This part plugs a server's cable arm into the end of a slide rail. Two per arm, 200,000 a year.

Measure from the tongue's tip (x = 0), its button-side face (z = 0) and its centre line. The rail's seat takes a tongue 27 mm wide and 1.2 mm thick, and from x = 13 to 25 a body 32 mm high. It holds by the edges and is open behind.

A latch spring, 0.5 mm thick, lies on the z = 0 face and is riveted at x = 30, y = ±10.9 with 2.5 mm rivets. Its moving head is 15 mm wide and starts at x = 6. A push button on it, centred on x = 19, sinks head and barbs about 1.8 mm into your part, and something must stop it there before the spring is overbent.

A 4 mm hinge pin at x = 46, z = 4.8 joins a fork 32.4 mm high inside. Expect a 100 N pull and 3.6 Nm of twist about x.

The seat fixes the thickness, so the clip is 1.2 mm galvanised steel from a progressive die. The tongue is bevelled on both faces for the last 2 mm, down to 0.5 mm at the tip, so that it finds the seat. That bevel is coined in the same die, before the tongue is trimmed to size.

Behind the tongue the sheet becomes a channel 32 mm high, with flanges 6.5 mm deep toward the button's side. They end in lugs with 4.2 mm holes for the hinge pin. The web stops at x = 42.5, short of the pin.

A window 30 × 16.4 mm lets the spring's 15 mm head sink with 0.7 mm clear at each side. A tab 12 mm wide is bent back into this window at 8°, and falls away behind the button. It ends the button's travel without another piece. The rivet holes are 2.6 mm, in the strips beside the window. Those strips are the weak place under 3.6 Nm of twist, which is still to be tested.

The model, in FreeCAD:

```python
"""Rail clip."""

import FreeCAD as App
import Part
from FreeCAD import Vector
from math import cos, radians, sin, tan

SHEET, BEND = 1.2, 1.0  # galvanised sheet, inside radius
CORNER = SHEET + BEND
PLAY = 0.2
PIN_D = 4
PIVOT_HOLE = PIN_D + PLAY
LINK_H = 32
PIN_BACK = 6  # from the web's outer face to a hinge pin
LUG_D = 9.4
LUG_OFF = 1
NOSE_L, NOSE_W, NOSE_R, LEAD_IN = 13, 27, 2, (2, 0.35)
CLIP_FLANGE, CLIP_PIN_X, CLIP_SHORT, CLIP_LUG_L = 6.5, 46, 3.5, 8
WINDOW, WINDOW_X, WINDOW_R = (30, 16.4), 20, 2
BACKING_X, BACKING_L, BACKING_W, BACKING_DROP = 33.5, 15, 12, 8  # a tab behind the button ends its travel
RIVET_HOLE = 2.6
LATCH_RIVETS = [(30, 10.9), (30, -10.9)]


def polar(r, angle, about=(0, 0)):
    return about[0] + r * cos(radians(angle)), about[1] + r * sin(radians(angle))


def prism(pieces, place, along):
    """Extrude a closed outline of lines (two points) and arcs (three points); place puts a point in space."""
    edges = []
    for piece in pieces:
        points = [place(*p) for p in piece]
        curve = Part.Arc(*points) if len(points) == 3 else Part.LineSegment(*points)
        edges.append(curve.toShape())
    return Part.Face(Part.Wire(edges)).extrude(along)


def upright_edges(shape):
    return [e for e in shape.Edges if abs(e.tangentAt(e.FirstParameter).z) > 0.99]


def clip_web(end):
    """The web of a clip, with the nose, the window and the latch's rivet holes."""
    nose = Part.makeBox(end, NOSE_W, SHEET, Vector(0, -NOSE_W / 2, -SHEET))
    nose = nose.makeFillet(NOSE_R, [e for e in upright_edges(nose) if e.CenterOfMass.x < end / 2])
    body_w = LINK_H - 2 * CORNER
    body = Part.makeBox(end - NOSE_L, body_w, SHEET, Vector(NOSE_L, -body_w / 2, -SHEET))
    window = Part.makeBox(
        WINDOW[0], WINDOW[1], 3 * SHEET, Vector(WINDOW_X - WINDOW[0] / 2, -WINDOW[1] / 2, -2 * SHEET)
    )
    window = window.makeFillet(WINDOW_R, upright_edges(window))
    rivets = [Part.makeCylinder(RIVET_HOLE / 2, 4 * SHEET, Vector(x, y, -2 * SHEET)) for x, y in LATCH_RIVETS]
    return nose.fuse(body).removeSplitter().cut([window] + rivets)


def lead_in():
    """What is taken off both faces of a nose, so that it finds its seat."""
    wedges = []
    for corners in (
        [(0, 0), (0, -LEAD_IN[1]), (LEAD_IN[0], 0)],
        [(0, -SHEET), (LEAD_IN[0], -SHEET), (0, LEAD_IN[1] - SHEET)],
    ):
        outline = Part.makePolygon([Vector(x, -NOSE_W, z) for x, z in corners + corners[:1]])
        wedges.append(Part.Face(outline).extrude(Vector(0, 2 * NOSE_W, 0)))
    return wedges


def clip_flange(end, tip):
    """A clip's flange on the +y side, from the shoulder of its nose to its end; it reaches to z = tip."""
    y = LINK_H / 2
    bend = (y - CORNER, BEND)
    return prism(
        [
            [(y - CORNER, -SHEET), polar(CORNER, -45, bend), (y, BEND)],
            [(y, BEND), (y, tip)],
            [(y, tip), (y - SHEET, tip)],
            [(y - SHEET, tip), (y - SHEET, BEND)],
            [(y - SHEET, BEND), polar(BEND, -45, bend), (y - CORNER, 0)],
            [(y - CORNER, 0), (y - CORNER, -SHEET)],
        ],
        lambda y, z: Vector(NOSE_L, y, z),
        Vector(end - NOSE_L, 0, 0),
    )


CLIP_PIN_Z = PIN_BACK - SHEET


def backing_tab():
    root = WINDOW_X + WINDOW[0] / 2 + 0.5
    tip = polar(BACKING_L, 180 + BACKING_DROP, (BACKING_X, -SHEET / 2))
    bend = (BACKING_X + (BEND + SHEET / 2) * tan(radians(BACKING_DROP / 2)), -CORNER)
    square = 90 + BACKING_DROP
    middle = 90 + BACKING_DROP / 2
    outer, inner = polar(CORNER, square, bend), polar(BEND, square, bend)
    tip_top, tip_bottom = polar(SHEET / 2, square, tip), polar(-SHEET / 2, square, tip)
    return prism(
        [
            [(root, 0), (bend[0], 0)],
            [(bend[0], 0), polar(CORNER, middle, bend), outer],
            [outer, tip_top],
            [tip_top, tip_bottom],
            [tip_bottom, inner],
            [inner, polar(BEND, middle, bend), (bend[0], -SHEET)],
            [(bend[0], -SHEET), (root, -SHEET)],
            [(root, -SHEET), (root, 0)],
        ],
        lambda x, z: Vector(x, -BACKING_W / 2, z),
        Vector(0, BACKING_W, 0),
    )


def clip_lug(y):
    """A lug from this y down to y - SHEET."""
    r = LUG_D / 2
    back, front = CLIP_PIN_X - CLIP_LUG_L, CLIP_PIN_X
    z = CLIP_PIN_Z + LUG_OFF
    return prism(
        [
            [(back, z - r), (front, z - r)],
            [(front, z - r), (front + r, z), (front, z + r)],
            [(front, z + r), (back, z + r)],
            [(back, z + r), (back - r, z), (back, z - r)],
        ],
        lambda x, z: Vector(x, y, z),
        Vector(0, -SHEET, 0),
    )


end = CLIP_PIN_X - CLIP_SHORT
flange = clip_flange(end, CLIP_FLANGE - SHEET)
pivot = Part.makeCylinder(PIVOT_HOLE / 2, 2 * LINK_H, Vector(CLIP_PIN_X, -LINK_H, CLIP_PIN_Z), Vector(0, 1, 0))

result = clip_web(end).cut(lead_in())
for piece in (
    flange,
    flange.mirror(Vector(0, 0, 0), Vector(0, 1, 0)),
    backing_tab(),
    clip_lug(LINK_H / 2),
    clip_lug(SHEET - LINK_H / 2),
):
    result = result.fuse(piece)
result = result.removeSplitter().cut(pivot)
Part.show(result)
```
